The whole arm of a radial drill hangs on this axle: the lift pinion turns on it and climbs a rack on the column. The axle itself must stay still in the arm's iron gear box.

Distances run from the gear box's outer face on the side away from the arm's tip, where the axle is put in:

- 0 to 34.9 mm: first wall, bored 12 mm.
- 35 to 82 mm: the pinion, with a bronze bush of 12 mm bore and 20 mm length at each end.
- 82.1 to 88 mm: second wall, bored 12 mm in line with the first.

Nothing may stand out of either wall. The rack's teeth push on the pinion with 2550 N, centred at 66.5 mm. The pinion turns slowly, by hand, in oil with some iron dust. We shall need 200 a year.

One end has to grip and the rest has to let the pinion run, so I give a plain pin two diameters. The first 30 mm measure 12.03 mm and are pressed into the thick wall, which is long enough to hold the axle alone. The rest is 11.95 mm. It slides through the first wall, both bushes and the thin second wall without force, and only the last 30 mm need the press.

Taken as a beam on the two inner wall faces, 47.2 mm apart, the rack's force gives 2550 N x 15.6 x 31.6 / 47.2 = 26.6 N m. On 11.95 mm that is about 160 MPa, which C45 carries without hardening. The bushes spread the load and make it milder.

The axle is turned from both ends and then ground, since both the press fit and the running fit depend on a few hundredths. It is 88 mm long, so it stands out of neither wall. The leading end has a 1 mm chamfer to find its way through the bushes.

The model, in build123d:

```python
"""Lift axle. Pressed into the gear box's near wall; the pinion runs on the rest."""

from build123d import *

PLAY = 0.05  # running fits, off the shaft
GRIP = 0.03
LIFT_AXLE_D = 12
LIFT_AXLE_SEAT = 30
LIFT_BOX_W = 88


def outline(points, plane=Plane.XY):
    """A closed outline through (u, v) or (u, v, corner radius)."""
    with BuildSketch() as sketch:
        with BuildLine():
            Polyline(*[p[:2] for p in points], close=True)
        make_face()
        for u, v, radius in (p for p in points if len(p) > 2):
            fillet(sketch.vertices().sort_by_distance((u, v, 0))[0], radius)
    return plane * sketch.sketch


def turned(profile, mode=Mode.ADD):
    """Revolves (radius, z) or (radius, z, corner radius) about z."""
    revolve(outline(profile, Plane.XZ), Axis.Z, mode=mode)


tight, free = (LIFT_AXLE_D + GRIP) / 2, (LIFT_AXLE_D - PLAY) / 2
with BuildPart() as axle:
    turned([(0, 0), (tight - 0.5, 0), (tight, 0.5), (tight, LIFT_AXLE_SEAT), (free, LIFT_AXLE_SEAT + 1), (free, LIFT_BOX_W - 1), (free - 1, LIFT_BOX_W), (0, LIFT_BOX_W)])

result = axle.part
```
